Each front wheel of a small robot car steers about two short pins, one below and one above. This part holds the upper pin.

Measured from the steering axis, in mm:

- Two standoffs carry it. Their flat tops have M3 threads, 7.5 inboard of the axis: one level with it, one 9.7 further back.
- The pin hangs beneath on a 7.5 diameter seat and has an M2.5 thread on the axis.
- The deck's underside is 11 above the standoffs' tops.
- The wheel pushes up on the pin with 18 N. A steering overload pushes it sideways with 250 N, centred 2.75 below its seat.
- Labs stock spares, so one part number must serve the left and the right side.
- 4,000 a year.

A flat 1.9 mm plate of 5052-H32 aluminium does this, laser cut and deburred.

The standoffs sit level with and behind the axis on both sides of the car, so left and right are mirror images. I cut three 3.2 mm holes in a row at 9.7 mm pitch, where only two are used. The plate is then symmetrical, and turned half round it fits the other side.

The outline tapers from 31 mm at its inboard edge to 22 mm beyond the pin. The pin overhangs the standoffs by 7.5 mm: 18 × 7.5 = 135 N mm, on the 19.6 mm of metal left beside the three holes, gives about 11 MPa. The sideways load bends the plate more, as it acts on the pin 3.7 mm below the middle of the plate's thickness: 250 × 3.7 = 925 N mm, or about 78 MPa on the same section. With 7 MPa of direct pull and the 11 MPa above, that makes about 96 MPa. 5052-H32 yields at 160 MPa or more, so it holds; soft 5052 would not.

The pin's hole is 2.7 mm for an M2.5 screw, close enough to hold the steering axis.

The part in build123d (millimetres):

```python
"""Kingpin plate. About the kingpin, y outward; turned round, it serves the other side."""

from build123d import *

THICK = 1.9
M25_CLOSE = 2.7
EAR_Y, EAR_ROOT, EAR_TIP, EAR_R = 55, 31, 22, 4
BOARD_HOLE_D = 3.2
KINGPIN_Y, STANDOFF_Y, STANDOFF_PITCH = 48, 40.5, 9.7
KINGPIN_PLATE_IN, KINGPIN_PLATE_R = 37, 1

inner, outer = KINGPIN_PLATE_IN - KINGPIN_Y, EAR_Y - KINGPIN_Y
with BuildPart() as plate:
    with BuildSketch() as outline:
        Polygon((-EAR_ROOT / 2, inner), (EAR_ROOT / 2, inner), (EAR_TIP / 2, outer), (-EAR_TIP / 2, outer), align=None)
        fillet(outline.vertices().group_by(Axis.Y)[-1], EAR_R)
        fillet(outline.vertices().group_by(Axis.Y)[0], KINGPIN_PLATE_R)
        with Locations((0, STANDOFF_Y - KINGPIN_Y)):
            with GridLocations(STANDOFF_PITCH, 0, 3, 1):
                Circle(BOARD_HOLE_D / 2, mode=Mode.SUBTRACT)
        Circle(M25_CLOSE / 2, mode=Mode.SUBTRACT)
    extrude(amount=THICK)

result = plate.part
```
